A crank pin lifts a small figure by pushing up in a level slot. This part is the slot's upper flank. It must give way when somebody leans on the figure.

Datum: the middle of the slot's upper edge.

- It slides up in an opening 14 mm wide in a 5 mm thick acetal leg, with 0.8 mm corner radii. At rest it sits on the shoulders beside the 10.6 mm slot.
- A spring of 5.4 mm outside diameter presses on its top with 4 N, and 7.3 N when it has opened 8.5 mm. The spring's seat is 5.5 mm above the datum.
- A steel pin of 2.5 mm diameter stands in the middle of its top and guides it. The pin slides in a 2.7 mm hole in the acetal over the opening, which starts 19.95 mm above the datum and is 3.5 mm long.
- The hardened 2 mm crank pin slides 4 mm each way along it, dry, pushing with up to 2.5 N. It enters from one side at assembly.
- 300 a year.

The crank pin rubs along this flank at every turn without grease, so I use acetal, which runs dry on hardened steel.

The jaw is 13.8 mm wide, with 0.1 mm of play a side, and 5.5 mm high to meet the spring. Its corners have a 1 mm radius and so clear the 0.8 mm corners of the opening. It then rests flat on both shoulders, out to 5.9 mm from the middle. With the crank pin 4 mm off centre, the jaw starts to tilt at 4 × 5.9 / 9.9 = 2.4 N. That is close to the 2.5 N of running, so the guide pin has to limit the tilt.

The guide pin is pressed into a 2.45 mm hole, 3.5 mm deep. Below the drill's point more than 1 mm of acetal remains over the running face.

A 0.8 mm chamfer on the crank's side leads the crank pin into the slot. The outline and chamfer are milled from 5 mm sheet in one set-up, and the hole is drilled in a jig.

CAD program (CadQuery, mm):

```python
"""Slot jaw. The slot's upper flank; its lead-in faces the crank."""

from math import radians, tan
import cadquery as cq

DRILL_POINT = 118
PIN_PLAY = 0.1
YOKE_T = 5
OPENING_W = 14
JAW_H = 5.5
JAW_R = 1
JAW_LEAD_IN = 0.8
JAW_HOLE = (2.45, 3.5)
POINT_SLOPE = tan(radians(90 - DRILL_POINT / 2))
JAW_PIN_SEAT = cq.Location((0, JAW_H, YOKE_T / 2), (-90, 0, 0))  # on the jaw


def drilled(diameter, depth):
    """A blind hole with the drill's point, from z = 0 down."""
    point = diameter / 2 * POINT_SLOPE
    return (
        cq.Workplane("XZ")
        .polyline([(0, 0), (diameter / 2, 0), (diameter / 2, -depth), (0, -depth - point)])
        .close()
        .revolve(360, (0, 0, 0), (0, 1, 0))
    )


jaw = (
    cq.Workplane("XY")
    .center(0, JAW_H / 2)
    .rect(OPENING_W - 2 * PIN_PLAY, JAW_H)
    .extrude(YOKE_T)
    .edges("|Z")
    .fillet(JAW_R)
    .faces(">Z")
    .edges()
    .chamfer(JAW_LEAD_IN)
    .cut(cq.Workplane(obj=drilled(*JAW_HOLE).val().moved(JAW_PIN_SEAT)))
)

result = jaw
```
